A retracting drone leg is carried between two upright 2 mm side plates, 30.6 mm apart face to face. They need a post between them low down on the outer side. It keeps them at that distance and also anchors the leg's return spring.

Datum: the post's axis, from one plate's inner face. An M3 × 8 screw comes through each plate into the post's end. The spring's wire eye, 0.8 mm thick and 5 mm wide inside, must hang at mid-length, 15.3 mm, and stay there while the leg swings. Its pull is below 10 N. A crank passes in the middle of the gap, and its end comes to 4.5 mm from the post's axis.

Outdoor use. Six hundred a year.

With the crank passing 4.5 mm from the axis, a 5 mm round post leaves 2 mm of air. It also lets the spring's eye, which gives a little, pass over the end. Aluminium bar of that size needs only facing to 30.6 mm, tapping and one groove.

Each end has M3 thread 8 mm deep. The screws enter 6 mm, so they never bottom and always pull the plates tight against the post's ends.

The groove lies at mid-length, 1.3 mm wide and 0.7 mm deep. The 0.8 mm wire can swing in it but can't wander along the post. The tap drills end 9.5 mm from either face, so the bar is solid under the groove. Even as a simple beam, 10 N bends the 3.6 mm core with only 10 × 30.6 / 4 = 77 N mm, or 17 MPa.

The part in CadQuery (millimetres):

```python
"""Spring post. Spaces the side plates (cheeks), clear of the crank; the spring's eye lies in its groove."""

import cadquery as cq

PILLAR_D = 5
PILLAR_TAP = 8
CHEEK_GAP = 30.6
POST_GROOVE = (3.6, 1.3)


def make_pillar(long):
    pillar = cq.Workplane("XY").circle(PILLAR_D / 2).extrude(long)
    pillar = pillar.edges("%CIRCLE").chamfer(0.2)
    for end in ("<Z", ">Z"):
        pillar = pillar.faces(end).workplane().hole(3, PILLAR_TAP)
        pillar = pillar.faces(end).workplane().hole(2.5, PILLAR_TAP + 1.5)
    return pillar


root, wide = POST_GROOVE
groove = (
    cq.Workplane("XY", origin=(0, 0, (CHEEK_GAP - wide) / 2))
    .circle(PILLAR_D)
    .circle(root / 2)
    .extrude(wide)
)
post = make_pillar(CHEEK_GAP).cut(groove)

result = post
```
